A battery pack stands on a steel keel inside an underwater vehicle, against a side plate. Please close in its lower part so that it can't shift ahead, aft or outward, whichever way the vehicle lies. The piece also serves as ballast: at least 100 g, as low as possible.

Heights count from the axle about which all this swings. The pack is 93 mm long fore and aft, 36 thick and 390 g, with its underside at −85. The keel's outer end is flat, 36.5 mm from the side plate, with M3 holes tapped at ±12 mm from the middle and −89.5 up. Nothing may swing beyond a radius of 99 mm, and a cable passes outside, so add no more than 4 mm beyond the keel's end.

The air inside is dry but can sweat in cold water. Need: 400 a year.

Ballast and battery guard can be one piece if it is steel, so I cut it from 3 mm mild steel, bend it twice into a channel, and zinc it against damp.

The channel is 94 mm wide inside, which gives the pack 0.5 mm on each side. Its two legs reach 33 mm back over the 36 mm thick pack and stop 3.5 mm short of the side plate. The band runs from −82 to −56, round the lower part of the pack, where its weight helps most. Its outer corners pass at a radius of 96 mm.

A tab, 80 mm wide, goes on down over the keel's end with its lower edge cut to the same radius, so none of that low space is wasted. Two countersunk M3 screws hold it. Their heads lie flush, which keeps the whole piece within 3 mm of the keel's end. It weighs about 120 g.

The model, in CadQuery:

```python
"""Left cradle. Y is the height from the axle; z = 0 is the outer face, and Z runs toward the side plate."""

import cadquery as cq

PACK_X = 93
PACK_PLAY = 0.5
CRADLE_T = (3, 5)  # sheet thickness of the left cradle, which is built here, and of the right one
CRADLE_R, CRADLE_BAND, CRADLE_TAB, CRADLE_LEG, CRADLE_SCREWS = 96, (-82, -56), 80, 33, [(-12, -89.5), (12, -89.5)]


def sunk(body, d, points):
    """Clearance holes and countersinks for ISO 10642 screws, from the outer face at z = 0."""
    clear, head = round(1.125 * d, 1), 2.24 * d
    return (
        body.copyWorkplane(cq.Workplane("back"))
        .pushPoints([(-x, y) for x, y in points])
        .cskHole(clear, head, 90)
    )


CRADLE_HALF = PACK_X / 2 + PACK_PLAY  # inside


def cradle_tab(t):
    band = cq.Workplane("XY").center(0, CRADLE_BAND[1] - CRADLE_R / 2).rect(CRADLE_TAB, CRADLE_R).extrude(t)
    return cq.Workplane("XY").circle(CRADLE_R).extrude(t).intersect(band)


t = CRADLE_T[0]

low, high = CRADLE_BAND
part = (
    cq.Workplane("XZ", origin=(0, high, 0))
    .moveTo(0, 0)
    .lineTo(CRADLE_HALF - t, 0)
    .tangentArcPoint((CRADLE_HALF + t, 2 * t), relative=False)
    .lineTo(CRADLE_HALF + t, CRADLE_LEG + t)
    .lineTo(CRADLE_HALF, CRADLE_LEG + t)
    .lineTo(CRADLE_HALF, 2 * t)
    .tangentArcPoint((CRADLE_HALF - t, t), relative=False)
    .lineTo(0, t)
    .close()
    .extrude(high - low)
    .mirror("YZ", union=True)
    .union(cradle_tab(t))
)

result = sunk(part, 3, CRADLE_SCREWS)
```
